- Closes the gearbox in a floor robot's swinging left wheel arm, and links the arm to its pivot, spring and drop switch.
- Axes from the wheel's axis on the case's rim: x forward, y down, z outboard.
- Case: outline 34 wide with round ends about (0, 0) and (50.85, 0); inside radius 15.3; 1.7 mm screw pilots, in 5.6 mm bosses that stand out past the outline, at (9, ±15.4) and (33, ±15.4).
- Gear journal: 5 mm at (0, 0), up to z 1.8, 86 rpm. Two loose-ended 2 mm pins at (18, 0) and (35.85, 0), up to z 2.2.
- Pivot at (50.85, 0): a 7.3 mm hole in a wall, z 4.7 to 6.7.
- Spring: hooks on 29 above the pivot at z 2, pulls rearward with 16 N.
- Switch: 4.4 mm slot centred on z 1, beam 5.85 ahead of and 29 above the pivot. It must clear when the arm has dropped 22 of 29.5°.
- Parts above the case stay within z -0.4 to 4.3.
- Lower stop: at 29.5° the spring's lever meets an edge of the wheel housing, 15.45 behind and 20.2 above the pivot.

Six jobs meet here, so one PA6 moulding does them all; nylon bears the journal and carries the spring's pull.

The base is a flat 2 mm plate on the case's rim, with four screw holes and a lip that locates it round the forward end. A 5.2 mm hole carries the gear's journal. The pins stand 2.2 above the rim, more than the plate's thickness, so blind bosses cap them and shut them in.

Over the pivot a 10 mm boss steps down to a hollow 7.05 mm trunnion, 2.6 long, with 0.4 between shoulder and wall.

The lever is 7 wide and 4 thick, with the spring's hole 29 above the pivot. Where it leaves the round plate, 16 N × 12 mm gives only 6 MPa. Its rear edge also stops the arm at the bottom, so its width sets the drop: 20.2 × tan 29.5° + 3.5 / cos 29.5° = 15.45.

The vane is part of the plate, radius 31, reaching 33.5° ahead of upright. The beam lies at 11.4°, so it clears after 22°.

The model, in FreeCAD:

```python
"""Left arm cover.

The origin lies on the wheel's axis at the case's outer floor, so the rim, the brief's z 0, is at z 10.5 here.
The motor lies on the pivot's axis.
"""

import FreeCAD as App
import Part
from FreeCAD import Vector
from math import cos, radians, sin, tan


def polar(r, angle, at=(0, 0), z=0):
    return Vector(at[0] + r * cos(radians(angle)), at[1] + r * sin(radians(angle)), z)


SIDES = (1, -1)
PIN_DRAFT = 0.7
CLEAR_S = 2.4
BOSS_S = 5.6
STAGES = [(0.6, 10, 40), (0.7, 11, 40), (0.8, 10, 35)]
CENTRES = [m * (a + b) / 2 for m, a, b in STAGES]
SECOND_X, FIRST_X, MOTOR_X = CENTRES[2], CENTRES[2] + CENTRES[1], sum(CENTRES)
CASE_R, CASE_H, BOX_H, ROOM_R = 17, 10.5, 12.5, 15.3
CASE_SCREWS = [(x, s * 15.4) for x in (9, 33) for s in SIDES]
PIN_D = 2
PIN_L = 12
PIN_Z = 0.7
STUB_D = 5
ARM_X = 130.8
WELL_X1 = 146
TRUNNION_D = 7
LEVER_L = 29
LEVER_W = 7
LEVER_T = 4
VANE_R, VANE_ANGLE = 31, 33.5  # it leaves the drop switch's beam at 22 of the arm's 29.5 degrees


def disc(d, at, z0, z1, draft=0):
    """A round prism from z0 to z1, d across at z0. Its wall leans in by the draft on the way."""
    h = abs(z1 - z0)
    base = Vector(at[0], at[1], z0)
    way = Vector(0, 0, 1 if z1 > z0 else -1)
    if draft:
        return Part.makeCone(d / 2, d / 2 - h * tan(radians(draft)), h, base, way)
    return Part.makeCylinder(d / 2, h, base, way)


def sector(r0, r1, a0, a1, at, z0, z1):
    mid = (a0 + a1) / 2
    inner = [polar(r0, a, at, z0) for a in (a0, mid, a1)]
    outer = [polar(r1, a, at, z0) for a in (a0, mid, a1)]
    wire = Part.Wire([
        Part.Arc(*outer).toShape(),
        Part.LineSegment(outer[2], inner[2]).toShape(),
        Part.Arc(*reversed(inner)).toShape(),
        Part.LineSegment(inner[0], outer[0]).toShape(),
    ])
    return Part.Face(wire).extrude(Vector(0, 0, z1 - z0))


def lead_in(d, at, mouth, depth):
    """Flares a hole toward its mouth; depth is signed, from the mouth into the hole."""
    return disc(d, at, mouth + depth, mouth, -35)


def case_plate(z0, z1):
    r = CASE_R
    wire = Part.Wire([
        Part.LineSegment(Vector(0, -r, z0), Vector(MOTOR_X, -r, z0)).toShape(),
        Part.Arc(Vector(MOTOR_X, -r, z0), Vector(MOTOR_X + r, 0, z0), Vector(MOTOR_X, r, z0)).toShape(),
        Part.LineSegment(Vector(MOTOR_X, r, z0), Vector(0, r, z0)).toShape(),
        Part.Arc(Vector(0, r, z0), Vector(-r, 0, z0), Vector(0, -r, z0)).toShape(),
    ])
    plate = Part.Face(wire).extrude(Vector(0, 0, z1 - z0))
    return plate.multiFuse([disc(BOSS_S, at, z0, z1) for at in CASE_SCREWS]).removeSplitter()


def lever_arm(y0, y1, z0, z1, draft):
    """A round-ended bar along y under the motor's axis, its walls leaning in toward z1."""
    h = z1 - z0
    r0 = LEVER_W / 2
    r1 = r0 - h * tan(radians(draft))
    bar = Part.Face(Part.makePolygon([
        Vector(MOTOR_X - r0, y0, z0),
        Vector(MOTOR_X + r0, y0, z0),
        Vector(MOTOR_X + r1, y0, z1),
        Vector(MOTOR_X - r1, y0, z1),
        Vector(MOTOR_X - r0, y0, z0),
    ])).extrude(Vector(0, y1 - y0, 0))
    end = Part.makeCone(r0, r1, h, Vector(MOTOR_X, y1, z0), Vector(0, 0, 1), 180)
    other_end = end.rotated(Vector(MOTOR_X, (y0 + y1) / 2, 0), Vector(0, 0, 1), 180)
    return bar.multiFuse([end, other_end]).removeSplitter()


GEAR_PINS = [(SECOND_X, 0), (FIRST_X, 0)]

side = -1

motor = (MOTOR_X, 0)
shoulder = WELL_X1 - 0.4 - ARM_X

# The flat lid, located by a lip round the motor's end
pads = [
    sector(10, VANE_R, *sorted((side * 90, side * (90 - VANE_ANGLE))), motor, CASE_H, BOX_H),
    sector(ROOM_R - 1.3, ROOM_R - 0.15, -80, 80, motor, CASE_H, CASE_H - 1.5),
]
output_d = STUB_D + 0.2
pockets = [disc(output_d, (0, 0), CASE_H, BOX_H)]
pockets += [disc(CLEAR_S, at, CASE_H, BOX_H) for at in CASE_SCREWS]
pockets.append(lead_in(output_d, (0, 0), CASE_H, 0.4))

# Blind seats in a cover; with those in its case they shut the gear pins in
for pin in GEAR_PINS:
    pads.append(disc(PIN_D + 2.6, pin, BOX_H, PIN_Z + PIN_L + 1))
    pockets.append(disc(PIN_D + 0.04, pin, CASE_H, PIN_Z + PIN_L + 0.15))
    pockets.append(lead_in(PIN_D + 0.04, pin, CASE_H, 0.8))

# Lever, with a deep moulded hole at its end
pads.append(lever_arm(*sorted((side * 9, side * LEVER_L)), CASE_H, CASE_H + LEVER_T, 1))
pockets.append(disc(2.7, (MOTOR_X, side * LEVER_L), CASE_H + LEVER_T, CASE_H, PIN_DRAFT))

# Trunnion on its shoulder
pads.append(disc(10, motor, BOX_H, shoulder, 2))
pads.append(disc(TRUNNION_D + 0.05, motor, shoulder, shoulder + 2.6, 1))
pockets.append(disc(3.6, motor, shoulder + 2.6, BOX_H, 1))

result = case_plate(CASE_H, BOX_H)
for shape in pads:
    result = result.fuse(shape).removeSplitter()
for shape in pockets:
    result = result.cut(shape)
result = result.removeSplitter()
Part.show(result)
```
